Front cover of a filter fan unit in a cabinet wall. Heights are from the fan's axis, depths in front of the panel.
- Pass 200 m³/h; keep out a 12 mm finger.
- Stay within 290 x 290 mm and 25 mm depth.
- Press the edge of a 221 mm square mat, whose loose front lies at depth 9, onto its ledge.
- Swing down 90 degrees on a fixed 4.5 mm bar, 121.7 below the axis at depth 8.6, and pull off for washing. Lugs 2.5 wide hold the bar at ±5.3, 17.5, 30, 44, 59.5, 76.5, 92, 100.6 and 108.8. It is free all round at ±96.25, over 6 mm.
- When open, rest on a lip at depth 3 that ends 127.5 below the axis.
- When shut, cover a flange 249 mm square, with its front at depth 4 and fixing screws at ±117 both ways, and rest on a post at depth 11, 15 wide, from 113 to 123 above the axis.
- Carry a latch 21.6 wide, from 98 to 127.5 above the axis, on 3 mm pins 122.5 up at depth 16.5, ending at ±9.2. Its spring bears at depth 15, 95 up.
- Spray, -20 to +45 °C, V-0; 100,000 a year.

The cover needs a large open area, springy clips and a good face in one piece, so it is injection moulded in flame-retardant PC-ABS.

Sixteen upright grooves, 8 mm deep, leave 15 louvres between them. The passages are 3 to 8 mm wide, too narrow for the finger, and add up to about 0.02 m², so 200 m³/h enters at under 3 m/s. The louvres are hollow behind, with walls of about 2 mm, and a thin cross rib ties them half way up.

A rib at depth 8 presses 1 mm into the mat's edge at the sides and along the bottom. There it starts 107 from the axis, so that its full width of 1.3 mm bears on the felt, which ends at 110.5. Along the bottom, a rib that started at 110 would lap the mat by only 0.5 mm, too little to hold soft felt. The slots end at the rib, 107 below the axis.

Two clips snap onto the free stretches of the bar. Their mouths are 4.2 mm for the 4.5 mm bar, and a slit lets the upper jaw spring. Fifteen teeth stand between the other lugs; they swing behind the bar and carry the open cover. The lower skirt is cut back so that water drains and the foot can swing.

A bay at the top holds the latch's pins and the bridge for its spring.

The model, in CadQuery:

```python
"""Grille, drawn about the fan's axis: y is up, and z runs from the panel's face into the cabinet, so depths in front of the panel are negative."""

import cadquery as cq
from math import hypot, radians, tan

FACE, FRONT, CORNER_R = 255, -21, 4
WALL, RIB, DRAFT, RIB_DRAFT, PLAY = 2, 1.3, 1, 0.6, 0.3
SKIRT, SHOULDER, SHOULDER_STEP, RIDGE = -4.7, -15, 0.5, 113.5
FLOOR, BACK, TOP_FLOOR, FRAME_BACK = -13, -11, -9.5, -8
GROOVES = [(RIDGE, 101.5, -11.5), (96.5, 82, -9), (77.5, 65, -9), (61, 49.5, -9),
           (45.5, 35.5, -9), (32, 23, -9), (19.5, 10.8, -9), (7.2, 1.8, -9)]
GROOVE_LEAN, GROOVE_WALL = 0.3, 1.5
SLOT_BOTTOM, SLOT_TOP = -107, 105  # the mat's rib starts at the slots' lower ends, well inside the mat's edge at -110.5
HOOD_W, HOOD_Z = 210, -0.5
FRAME_W, FRAME_TOP = 214, 110  # inside the rib that presses the mat's edge on the box
BAY_W, BAY_RIB, BAY_BOTTOM, BAY_TIE = 22.4, 94.2, 96, 18.5
HINGE_X = 110
HINGE_Z = -8.6
HINGE_D = 4.5
HINGE_LUG = 2.5
STOP_Z = -3
CLIP_X, CLIP_W = 96.25, 5.5  # behind the outer louvres, clear of the heads of the fixing screws
CLIP_ABOVE = 3.9
CLIP_BELOW = 5.3
CLIP_NECK = 4.2
CLIP_SLIT = 3.9
CLIP_LUGS = [CLIP_X + s * (CLIP_W / 2 + PLAY + HINGE_LUG / 2) for s in (1, -1)]
LUGS = sorted(s * x for x in (HINGE_X - HINGE_LUG / 2, *CLIP_LUGS, *(wall - 5.5 for _, wall, _ in GROOVES[1:-1])) for s in (1, -1))
BADGE_BOTTOM = 98
PIVOT_Y = 122.5
PIVOT_Z = -16.5
PIVOT_D = 3
PIVOT_END = 9.2
LUG_X = 7.9
LEAF_ROOT = (10, 1.8)
LEAF_END = (6, 1.15)
LEAF_TIP = 93.5
LEAF_SEAT = -15
FLANGE = 249
GRILLE_HEEL = -FACE / 2 + (SKIRT - BACK) * tan(radians(DRAFT))
HINGE_Y = GRILLE_HEEL + STOP_Z - HINGE_Z + 0.05  # the open grille's heel lies flat on the flange's lip
TOOTH_Y = HINGE_Y - HINGE_D / 2 - 0.1


def centred(width, height):
    """The edges of a rectangle about the origin."""
    return -width / 2, width / 2, -height / 2, height / 2


MAT_FRAME = (-FRAME_W / 2 - RIB, FRAME_W / 2 + RIB, SLOT_BOTTOM - RIB, FRAME_TOP + RIB)
MAT_ROOM = (-FRAME_W / 2, FRAME_W / 2, SLOT_BOTTOM, FRAME_TOP)


def plan(*spans, less=()):
    """A sketch of rectangles by their edges, less some others."""
    sketch = cq.Sketch()
    for mode, rectangles in (("a", spans), ("s", less)):
        for x0, x1, y0, y1 in rectangles:
            sketch = sketch.push([((x0 + x1) / 2, (y0 + y1) / 2)]).rect(x1 - x0, y1 - y0, mode=mode).reset()
    return sketch.clean()


def rounded(size, radius):
    return cq.Sketch().rect(size, size).vertices().fillet(radius).reset()


def drafted(sketch, z0, z1, draft=DRAFT):
    """Extrudes a sketch from z0 to z1, narrowing by the mould's draft."""
    prism = cq.Workplane("XY").placeSketch(sketch).extrude(abs(z1 - z0), taper=draft)
    if z1 < z0:
        prism = prism.mirror("XY")
    return prism.translate((0, 0, z0))


def widening(span, z0, z1, draft=RIB_DRAFT):
    """A rib left standing in a hollow: it has the span's size at z0 and widens to z1."""
    x0, x1, y0, y1 = span
    grow = abs(z1 - z0) * tan(radians(draft))
    return drafted(plan((x0 - grow, x1 + grow, y0 - grow, y1 + grow)), z1, z0, draft)


def run_along(sections, y0=-FACE, y1=FACE):
    """Runs sections of the right half from y0 to y1, and mirrors them to the left."""
    half = cq.Workplane("XZ", origin=(0, y1, 0)).placeSketch(sections).extrude(y1 - y0)
    return half.mirror("YZ", union=True)


def slope_x(groove, z, under=0):
    """Where a groove's slope, or a face so far under it, lies at depth z."""
    start, wall, apex = groove
    run = (start - wall - GROOVE_LEAN) / (apex - FRONT)
    return start - run * (z - FRONT) + under * hypot(1, run)


def groove_sections(floor):
    sections = cq.Sketch()
    for start, wall, apex in GROOVES:
        sections = sections.polygon([(wall, FRONT), (start, FRONT), (wall + GROOVE_LEAN, apex), (wall, FRONT)])
    return sections.push([(FACE / 2, floor / 2)]).rect(FACE, -floor, mode="s").reset()


def grille_face():
    """The grille as seen from the front, before it is hollowed."""
    face = drafted(rounded(FACE, CORNER_R), SKIRT, FRONT)

    # bevelled borders and grooves
    bevel = cq.Sketch().polygon([(RIDGE, FRONT), (FACE / 2, FRONT), (FACE / 2, SHOULDER), (RIDGE, FRONT)])
    face = face.cut(run_along(bevel))
    step = plan((FACE / 2 - SHOULDER_STEP, FACE / 2, FRONT, SHOULDER + 0.2))  # fine step along the shoulder
    face = face.cut(run_along(step))
    face = face.cut(run_along(groove_sections(FLOOR)))

    # the grooves are deeper above the slots
    deeper = groove_sections(TOP_FLOOR).rect(BAY_W - 2, FACE, mode="s")
    face = face.cut(run_along(deeper, SLOT_TOP + RIB, SLOT_TOP + RIB + FACE))

    # bay of the badge
    face = face.cut(drafted(plan((-BAY_W / 2 - 1, BAY_W / 2 + 1, BAY_BOTTOM, FACE)), FRONT, FLOOR))

    # windows for its cheeks and its leaf spring
    windows = plan(
        (-LEAF_ROOT[0] / 2 - 0.1, LEAF_ROOT[0] / 2 + 0.1, BAY_BOTTOM + 0.2, PIVOT_Y + 1),
        (LUG_X, BAY_W / 2 + 0.1, SLOT_TOP - PLAY, FACE),
        (-BAY_W / 2 - 0.1, -LUG_X, SLOT_TOP - PLAY, FACE),
    )
    face = face.cut(drafted(windows, FLOOR, TOP_FLOOR))

    # pivot lugs and their rests
    for y0, y1, z in ((BADGE_BOTTOM + 1, PIVOT_Y + 1.8, PIVOT_Z - 1.7), (BADGE_BOTTOM + 1, BADGE_BOTTOM + 4, FRONT + WALL)):
        face = face.union(drafted(plan((LUG_X - WALL, LUG_X, y0, y1), (-LUG_X, WALL - LUG_X, y0, y1)), FLOOR, z))

    # bridge that the leaf spring bears on
    face = face.union(drafted(plan((-LUG_X, LUG_X, BAY_RIB, BAY_BOTTOM)), FLOOR, FRONT + WALL))

    for x in (-PIVOT_END, PIVOT_END - WALL):
        face = face.union(cq.Workplane("YZ", origin=(x, PIVOT_Y, PIVOT_Z)).circle(PIVOT_D / 2).extrude(WALL))
    return face


def louvre_rooms(slotted):
    """The hollows behind the louvres; where they are slotted they open into the grooves."""
    inner, under = FACE / 2 - WALL, FRONT + WALL
    sections = cq.Sketch()
    for outer, groove in zip(GROOVES, GROOVES[1:] + [None]):
        blade = [(slope_x(groove, z, WALL) if groove else web / 2, z) for z, web in ((FRAME_BACK, RIB), (under, WALL))]
        wall, foot = outer[1], slope_x(outer, FLOOR)
        if slotted:
            sections = sections.polygon([*blade, (wall + 0.5, under), (foot, FLOOR), (foot, FRAME_BACK), blade[0]])
        elif groove:
            sections = sections.polygon([*blade, (wall - GROOVE_WALL, under),
                                         (wall - GROOVE_WALL + GROOVE_LEAN, FRAME_BACK), blade[0]])
    if not slotted:
        slope = [(slope_x(GROOVES[0], z, WALL), z) for z in (BACK, under + 0.3)]
        sections = sections.polygon([*slope, (inner, SHOULDER + 1.3), (inner, FRAME_BACK),
                                     (slope_x(GROOVES[0], BACK, WALL) - 1, FRAME_BACK), slope[0]])
    rooms = run_along(sections.clean())

    cross_rib = centred(FRAME_W, RIB)
    bay = (-BAY_W / 2, BAY_W / 2, BAY_RIB, FACE)
    if slotted:
        area = drafted(plan((-inner, inner, SLOT_BOTTOM, SLOT_TOP)), FRAME_BACK, FRONT, RIB_DRAFT)
        for rib in (cross_rib, bay, (-BAY_TIE, BAY_TIE, BAY_RIB, BAY_BOTTOM)):
            area = area.cut(widening(rib, FRAME_BACK, FRONT))
    else:
        around = plan((1 - inner, inner - 1, TOOTH_Y + 0.2, inner - 0.5), less=[MAT_FRAME, bay])
        within = plan(MAT_ROOM, less=[(-FRAME_W / 2, FRAME_W / 2, SLOT_TOP, SLOT_TOP + RIB), cross_rib, bay])
        area = drafted(around, FRAME_BACK, FRONT, RIB_DRAFT).union(drafted(within, FRAME_BACK, FRONT, RIB_DRAFT))
    return rooms.intersect(area)


def frame_opening():
    """The shallow hollow on both sides of the mat's frame."""
    around = plan(
        (1 - inside / 2, inside / 2 - 1, 0.5 - inside / 2, SLOT_TOP),
        centred(BAY_W, inside - 1),
        less=[MAT_FRAME],
    )
    within = drafted(plan((-FRAME_W / 2, FRAME_W / 2, SLOT_BOTTOM, SLOT_TOP)), FRAME_BACK, BACK, RIB_DRAFT)
    within = within.union(drafted(plan((-BAY_W / 2, BAY_W / 2, SLOT_BOTTOM, FRAME_TOP)), FRAME_BACK, BACK, RIB_DRAFT))
    within = within.cut(widening((-BAY_TIE - 1, BAY_TIE + 1, BAY_RIB, BAY_BOTTOM), FRAME_BACK, BACK))
    return within.union(drafted(around, FRAME_BACK, BACK, RIB_DRAFT))


def hinge_clips():
    """Clips that snap onto the hinge bar."""
    clips = drafted(
        plan(*((x - CLIP_W / 2, x + CLIP_W / 2, HINGE_Y - CLIP_BELOW, HINGE_Y + CLIP_ABOVE) for x in (CLIP_X, -CLIP_X))),
        FRONT + 1.8, HINGE_Z + 2.2, RIB_DRAFT,
    )
    # their roots end behind the outer grooves
    clips = clips.cut(run_along(groove_sections(FLOOR)).translate((0, 0, RIB)))

    bar = cq.Workplane("YZ", origin=(-FACE, HINGE_Y, HINGE_Z))
    clips = clips.cut(bar.circle(HINGE_D / 2 + 0.1).extrude(2 * FACE))
    mouth = (
        cq.Workplane("YZ", origin=(-FACE, HINGE_Y, HINGE_Z))
        .polyline([(-neck, 0), (neck, 0), (neck, 1.3), (neck + 0.5, 2.4), (-neck - 0.5, 2.4), (-neck, 1.3)])
        .close()
        .extrude(2 * FACE)
    )
    clips = clips.cut(mouth)

    # a slit lets the upper jaw spring
    slit = plan((-FACE, FACE, HINGE_Y - CLIP_SLIT / 2, HINGE_Y + CLIP_SLIT / 2))
    return clips.cut(drafted(slit, HINGE_Z, FRONT, RIB_DRAFT))


inside, neck = FACE - 2 * WALL, CLIP_NECK / 2
grille = grille_face()
grille = grille.cut(drafted(rounded(inside, CORNER_R - WALL), SKIRT, FRAME_BACK))
grille = grille.cut(frame_opening())
for slotted in (False, True):
    grille = grille.cut(louvre_rooms(slotted))

# the lower skirt is cut back, to drain and to swing
grille = grille.cut(drafted(plan((-FLANGE / 2 - 0.6, FLANGE / 2 + 0.6, -FACE, HINGE_Y)), SKIRT, BACK))

# hood over the flange that stiffens the top edge
grille = grille.union(drafted(plan((-HOOD_W / 2, HOOD_W / 2, inside / 2, FACE / 2)), SKIRT, HOOD_Z, RIB_DRAFT))

# teeth that swing behind the hinge bar and carry the open grille
teeth = [
    (left + HINGE_LUG / 2 + 0.5, right - HINGE_LUG / 2 - 0.5, HINGE_Y - CLIP_BELOW, TOOTH_Y)
    for left, right in zip(LUGS, LUGS[1:])
    if not (left < CLIP_X < right or left < -CLIP_X < right)
]
grille = grille.union(drafted(plan(*teeth), BACK, HINGE_Z + 1, RIB_DRAFT))

# room for the tip of the leaf spring
leaf_room = plan((-LEAF_END[0] / 2 - 0.6, LEAF_END[0] / 2 + 0.6, LEAF_TIP - 1, BAY_BOTTOM + 1))
grille = grille.cut(drafted(leaf_room, FRAME_BACK, LEAF_SEAT))

grille = grille.union(hinge_clips())

result = grille
```
